- Coolant reservoir of a laboratory chiller: at least 3.5 L at the upper mark, level visible from behind, emptied by gravity.
- Datum: centre of its underside; x right as seen from the rear, y forward, z up.
- Rear panel: outer face at y -169. Its window, 22 x 108 mm high, is centred on x -43, z 47.2; marks at z 24.2, 53.2 and 82.2.
- Three hose spigots, 16 mm pilot and 28 mm flange: downward at (0, 0) and (16, -77.8), to the right at y 121, z 27.
- Filler neck, 63 mm pilot and 78 mm flange: on top at (0, 0). Its cap ends 25.5 mm above the tank and may not pass z 138.2.
- Support: padded tray, 188 mm wide. Room, including 6 mm of lagging: x -104 to 100.
- Vented; water and glycol, -10 to 40 °C.
- 2,000 a year; the whole chiller has US$60,000 for tooling.

A hollow body with a built-in sight rib suits rotational moulding in polyethylene, whose mould is cheap enough for 2,000 a year. The material withstands glycol and lets the level show through.

- **Volume.** The body is 176 x 316 x 111 mm, which leaves 6 mm for lagging on each side of the tray. Inside, up to the upper mark, it holds 169 x 309 x 78.7 mm = 4.1 L.
- **Level rib.** It is hollow, 20.6 mm wide and 104 mm high, so it spans all three marks. Its rounded nose stands 2 mm out of the panel and clears the window by 1.8 mm at each side. The mould parts through it, so it releases.
- **Wall and edges.** The wall is an even 3.5 mm. The body's edges have a 12 mm radius, because powder does not fill sharp corners evenly.
- **Openings.** They are drilled after moulding. Two in the floor drain all but about 1 mL, left in the rib's foot. The side one's flange clears the edge radius by 1 mm.

CAD program (CadQuery, mm):

```python
"""Tank."""

import cadquery as cq

T = 1.21
LEVEL_X, LEVEL_Z, LEVEL_L, LEVEL_W = -119, 484, 108, 22
SHELF = 432
TRAY_X = -76
TRAY_W = 188
TRAY_Z = SHELF - T
FOAM_T = 6
TANK_W, TANK_L, TANK_H, TANK_R, TANK_WALL = TRAY_W - 2 * FOAM_T, 316, 111, 12, 3.5
TANK = cq.Vector(TRAY_X, 169, TRAY_Z + FOAM_T)
RIB, RIB_W, RIB_H, RIB_L = cq.Vector(LEVEL_X, -2, LEVEL_Z + 1) - TANK, LEVEL_W - 1.4, LEVEL_L - 4, 40  # from the middle of its nose
NECK_D = 63
SPIGOT_PILOT = 16
EVAP = cq.Vector(69, T + 8, 415.5)
EVAP_SIZE = (78, 50, 213)
EVAP_BOSS = 15
EVAP_MOUTH = EVAP.y + EVAP_SIZE[1] + EVAP_BOSS
ELBOW_AXIS = 17  # from a port's face to the tail of its elbow
FEED_SPIGOT = TANK
CHILLED_SPIGOT = cq.Vector(-60, EVAP_MOUTH + ELBOW_AXIS, TANK.z)
SPILL_SPIGOT = TANK + cq.Vector(TANK_W / 2, 121, 27)

SPIGOTS = [("XY", FEED_SPIGOT), ("XY", CHILLED_SPIGOT), ("YZ", SPILL_SPIGOT)]


def drill(plane, point, d, reach=4):
    return cq.Workplane(plane, origin=point.toTuple()).circle(d / 2).extrude(reach, both=True)


def tank_form(inset=0):
    """The tank's outside, or the surface that lies inset within it."""
    form = (
        cq.Workplane("XY", origin=(0, 0, inset))
        .box(TANK_W - 2 * inset, TANK_L - 2 * inset, TANK_H - 2 * inset, centered=(True, True, False))
        .edges()
        .fillet(TANK_R - inset)
    )
    rib = (  # stands in the level window
        cq.Workplane("XZ", origin=(RIB.x, RIB.y + inset, RIB.z))
        .slot2D(RIB_H - 2 * inset, RIB_W - 2 * inset, 90)
        .extrude(2 * inset - RIB_L)
        .faces("|Y")
        .edges()
        .fillet(7 - inset)
    )
    # the seam where the rib meets the tank's rear and floor
    seam = cq.selectors.BoxSelector(
        (RIB.x - RIB_W / 2 - 0.1, -TANK_L / 2 + inset - 0.1, inset - 0.1),
        (RIB.x + RIB_W / 2 + 0.1, 0, TANK_H),
        boundingbox=True,
    )
    return form.union(rib).edges(seam).fillet(2 + inset)


tank = tank_form().cut(tank_form(TANK_WALL))
for plane, point in SPIGOTS:
    tank = tank.cut(drill(plane, point - TANK, SPIGOT_PILOT))
tank = tank.cut(drill("XY", cq.Vector(0, 0, TANK_H), NECK_D))

result = tank
```
